This part carries all load between a machine table and two rows of balls on a 12 mm rail. Datum: centre of the mounting face; x along the rail, y across, z toward the rail.

- Table: four M3 screws at x ±7.5, y ±10, needing 3.5 mm of full thread. A shoulder up to 4 mm high locates the flank at y 13.5.
- Rail: 12 wide, top at z 5.
- Balls: 2.381 mm, nine a row over 21.7 mm, centred at y ±6.45, z 7.25, touching at 45° above and below. They enter from turns 2.68 wide.
- Returning balls: y ±11.35, z 7.25, in a plastic tube of 1.94 mm outer radius that needs a hold on this part.
- End caps: faces at x ±10.85; M1.6 screws at y ±6.5, z 2.9 reach 2.4 mm in.

Load: 2,772 N a row at 45°, pressing or lifting. Nothing may pass z 10. We need 200,000 a year.

Rolling contact needs a hard skin, and the bent legs need a tough core, so I choose 20MnCr5, carburised and ground. At 200,000 a year a cold-drawn profile, sawn to length, beats milling the channel; it asks for one section throughout.

Each raceway is a Gothic arch of 1.238 mm radius, 0.52 ball diameters, which gives the 45° contacts. Its last 2.4 mm at each end deepens by 0.025 mm to load balls gradually, and a cone opens it to the turn's 2.68 mm.

A round hollow in each leg's outside holds the plastic tube. It leaves a neck of about 1.8 mm, which sees 437 MPa when lifting, against 441 allowed at 0.6 of a 735 MPa core yield.

Only two 7 mm pads touch the table; the middle is 0.5 mm lower, which saves grinding. The channel floor at z 4.5 clears the rail by 0.5 mm. The M3 holes are drilled 5 mm deep and leave 0.3 mm of steel at the hollow. Threads are cut before hardening, and their holes are masked while carburising, since threads this fine would harden right through and turn brittle.

The model, in OpenSCAD:

```openscad
// Body.

$fn = 96;

WIDTH = 27;
HEIGHT = 10;
LENGTH = 21.7;
RAIL_TOP = 5;
MOUNT_ALONG = 15;
MOUNT_ACROSS = 20;
MOUNT_D = 3;
MOUNT_PITCH = 0.5;
MOUNT_TAPPED = 4.25;  // 3.5 of full thread and a tap lead of 1.5 pitches, flat floor
MOUNT_DRILLED = 5;
END = LENGTH / 2;
BALL_D = 2.381;
BALL_Y = 6.45;
BALL_Z = RAIL_TOP + 2.25;  // level with the rail's grooves
TURN_R = 2.45;
PASSAGE_D = 2.68;
RACE_R = 0.52 * BALL_D;  // Gothic arch
CONTACT = 45;
CROWN = 0.025;  // the raceways are ground deeper toward their ends, easing balls into load
CROWN_L = 2.4;
LEAD_ANGLE = 30;  // lead-in from the turn's full width
RETURN_Y = BALL_Y + 2 * TURN_R;
TURN_FLOOR = BALL_Z - PASSAGE_D / 2;
RACE_OFFSET = RACE_R - BALL_D / 2;
RACE_CENTRES = [for (a = [CONTACT, -CONTACT])
    [BALL_Y - RACE_OFFSET * cos(a), BALL_Z - RACE_OFFSET * sin(a)]];
RACEWAYS = [[-BALL_Y, BALL_Z], [BALL_Y, BALL_Z]];
LEAD_DEPTH = PASSAGE_D / 2 / tan(LEAD_ANGLE);
LEG_IN = 6.8;
LEG_OUT = 9.7;
FLOOR_Z = 4.5;  // the channel floor, clear of the rail
PAD_W = 7;
RECESS = 0.5;
EDGE = 0.2;
ROOT_R = 0.5;
DRILL_POINT = 140;
FLAT_POINT = 180;
COUNTERSINK = 0.1;
WALL = 0.6;  // between passage and steel
FLANGE_Z = TURN_FLOOR - WALL;
SCREW_Y = 6.5;
SCREW_Z = 2.9;
SCREW_D = 1.6;
SCREW_PITCH = 0.35;
SCREW_TAPPED = 3.2;
SCREW_DRILLED = 4.2;
SCREWS = [[-SCREW_Y, SCREW_Z], [SCREW_Y, SCREW_Z]];
eps = 0.01;

// The Gothic arch of one raceway.
module race_section() {
    intersection_for (centre = RACE_CENTRES)
        translate(centre) circle(RACE_R);
}

// One half of the steel profile.
module half_section() {
    side = WIDTH / 2;
    pad = WIDTH / 2 - PAD_W;
    root = [for (a = [0:-7.5:-90])
        [LEG_IN - ROOT_R + ROOT_R * cos(a), FLOOR_Z + ROOT_R + ROOT_R * sin(a)]];
    difference() {
        polygon(concat(
            [[0, RECESS], [pad - RECESS, RECESS], [pad, 0], [side - EDGE, 0],
             [side, EDGE], [side, FLANGE_Z], [RETURN_Y, FLANGE_Z], [LEG_OUT, BALL_Z],
             [LEG_OUT, HEIGHT], [LEG_IN, HEIGHT]],
            root,
            [[0, FLOOR_Z]]));
        translate([RETURN_Y, BALL_Z])  // hollow that holds the plastic tube
            circle(PASSAGE_D / 2 + WALL);
        race_section();
    }
}

// The steel profile.
module body_section() {
    half_section();
    mirror([1, 0]) half_section();
}

// A blind thread with its drilled run-out, from the origin along +Z.
module tapped_hole(d, pitch, depth, drilled, angle = DRILL_POINT) {
    core = d - pitch;
    point = core / 2 * tan(90 - angle / 2);
    rotate_extrude()
        polygon([[0, -eps], [d / 2 + COUNTERSINK, -eps], [d / 2 + COUNTERSINK, 0],
                 [d / 2, COUNTERSINK], [d / 2, depth], [core / 2, depth],
                 [core / 2, drilled], [0, drilled + point]]);
}

// The raceway's end, leaning outward by CROWN over CROWN_L.
module crowning() {
    translate([END - CROWN_L, 0, 0])
        rotate([90, 0, 90])
            multmatrix([[1, 0, CROWN / CROWN_L, 0],
                        [0, 1, 0, 0],
                        [0, 0, 1, 0],
                        [0, 0, 0, 1]])
                translate([0, 0, -eps])
                    linear_extrude(2 * CROWN_L) race_section();
}

difference() {
    rotate([90, 0, 90])
        linear_extrude(LENGTH, center = true) body_section();

    for (i = [0, 1], j = [0, 1])  // crowning
        mirror([i, 0, 0]) mirror([0, j, 0]) crowning();

    for (x = [-1, 1] * MOUNT_ALONG / 2, y = [-1, 1] * MOUNT_ACROSS / 2)  // four M3 for the table
        translate([x, y, 0])
            tapped_hole(MOUNT_D, MOUNT_PITCH, MOUNT_TAPPED, MOUNT_DRILLED, FLAT_POINT);

    for (a = [0, 180])
        rotate(a) translate([-END, 0, 0]) rotate([90, 0, 90]) {
            for (p = SCREWS)  // threads for the cap screws
                translate(p)
                    tapped_hole(SCREW_D, SCREW_PITCH, SCREW_TAPPED, SCREW_DRILLED);
            for (p = RACEWAYS)  // lead-ins
                translate([p[0], p[1], -eps])
                    cylinder(h = LEAD_DEPTH + eps, r1 = (LEAD_DEPTH + eps) * tan(LEAD_ANGLE), r2 = 0);
        }
}
```
